At each end of a row of battery cells, a conductor leads from the last cell's pole to a bolted terminal. Take the centre of the pole's top face as datum.

- The pole is aluminium, 14 mm across, and the joint to it is permanent.
- The terminal is an M5 stud, 27 mm away and 9.4 mm higher. It stands on a steel plate that reaches 7 mm either way along the bar and 8 mm across it.
- Tinned copper is bolted on top, with 4.5 kN.
- A sense lead's aluminium tab, 4 mm wide and 16 mm long, is welded across the conductor 8.5 mm from the pole's centre, toward the stud.
- 60 A continuous; keep below 2.3 A/mm² everywhere.
- Two per battery, 100,000 a year.

Aluminium on the pole side decides the material: 1350 is nearly pure, conducts well and laser welds to both the pole and the sense tab. Copper would make a brittle weld.

A strip of 20 × 2 mm carries 60 A at 1.5 A/mm². Beside the 5.5 mm stud hole, 29 mm² remain, which gives 2.1 A/mm² and still meets the limit.

The strip is cranked up by 9.4 mm. Its upright web starts 13 mm from the pole's centre. The sense tab ends at 10.5 mm and the lower flat at 11 mm, so the tab lies flat. The upper flat begins at 17 mm, before the stud's plate at 20 mm, and the bar covers the plate fully: 4.5 kN presses with about 23 MPa. A 3 mm hole over the pole's centre shows the welder where the pole is.

The bar is stamped and formed in a progressive die. Only the bolted end is nickel plated, against corrosion under copper; the welded end stays bare.

The model, in build123d:

```python
"""Terminal bar. From the end cell's pole up to its stud."""

import math
from build123d import *

POLE_Y = 50
POLE_H = 2.6
SIGHT_D = 3
LINK_W, LINK_T, LINK_WEB, LINK_ENDS = 20, 2, 13, (9, 8)
STUD_POST = 12
INNER_ROW = 23
CLEARANCE = {3: 3.4, 4: 4.5, 5: 5.5}
DOWN = (Align.CENTER, Align.CENTER, Align.MAX)


def tan(degrees):
    return math.tan(math.radians(degrees))


def beside(x):
    """Sketch in y and z."""
    return Plane.YZ.offset(x)


def to_top(spots, z):
    return [Location((x, y, z)) for x, y in spots]


def outline(plane, corners, inset=0.0):
    """The face within corners (u, v, radius), moved inward by inset."""
    if sum(a[0] * b[1] - a[1] * b[0] for a, b in zip(corners, corners[1:] + corners[:1])) < 0:
        corners = corners[::-1]
    points, turns, edges = [Vector(c[0], c[1]) for c in corners], [], []
    for k, corner in enumerate(corners):
        a, b = (points[k] - points[k - 1]).normalized(), (points[(k + 1) % len(points)] - points[k]).normalized()
        half = math.atan2(a.cross(b).Z, a.dot(b)) / 2
        way, inward = math.copysign(1, half), Vector(-(a + b).Y, (a + b).X).normalized()
        tip = points[k] + inward * (inset / math.cos(half))
        r = max(corner[2] - way * inset, 0.3) if any(corner[2:]) else 0
        reach = r * abs(math.tan(half))
        turns.append((tip - a * reach, tip + inward * (way * r * (1 / math.cos(half) - 1)), tip + b * reach, r))
    for k, (start, middle, end, r) in enumerate(turns):
        if (start - turns[k - 1][2]).length > 1e-6:
            edges.append(Edge.make_line(turns[k - 1][2], start))
        if r:
            edges.append(Edge.make_three_point_arc(start, middle, end))
    return plane * Face(Wire(edges))


def flank(a, b):
    """The face between two like edges."""
    if a.geom_type == GeomType.LINE:
        return Face(Wire.make_polygon([a @ 0, a @ 1, b @ 1, b @ 0]))
    if (b.arc_center - a.arc_center).cross(a.normal()).length > 1e-6:
        return Face.make_surface_from_curves(a, b)
    return Face.revolve(Edge.make_line(a @ 0, b @ 0), math.degrees(a.length / a.radius), Axis(a.arc_center, (a @ 0 - a.arc_center).cross(a % 0)))


def tapered(wide, narrow, mode=Mode.ADD):
    """The solid between two like outlines, with flat and conical sides."""
    add(Solid(Shell([wide, narrow, *map(flank, wide.edges(), narrow.edges())])), mode=mode)


def prism(corners, plane, start, end, draft=0, inset=0.0, mode=Mode.ADD):
    """Extrudes an outline from start to end; a positive draft narrows it on the way."""
    face, way = outline(plane(start), corners, inset), plane(end).origin - plane(start).origin
    if draft:
        tapered(face, outline(plane(end), corners, inset + way.length * tan(draft)), mode)
    else:
        extrude(face, way.length, dir=way.normalized(), mode=mode)


def bores(places, d, depth):
    with Locations(*places):
        Cylinder(d / 2, depth, align=DOWN, mode=Mode.SUBTRACT)


width = LINK_W
web = LINK_WEB
rise = STUD_POST - POLE_H
reach = POLE_Y - INNER_ROW
first_hole = SIGHT_D

start, end, t = -LINK_ENDS[0], reach + LINK_ENDS[1], LINK_T
with BuildPart() as bar:
    prism([(start, 0), (web + t, 0, 2 * t), (web + t, rise, t), (end, rise), (end, rise + t), (web, rise + t, 2 * t), (web, t, t), (start, t)], beside, -width / 2, width / 2)
    bores(to_top([(0, 0)], t), first_hole, t)
    bores(to_top([(0, reach)], rise + t), CLEARANCE[5], t)

result = bar.part
```
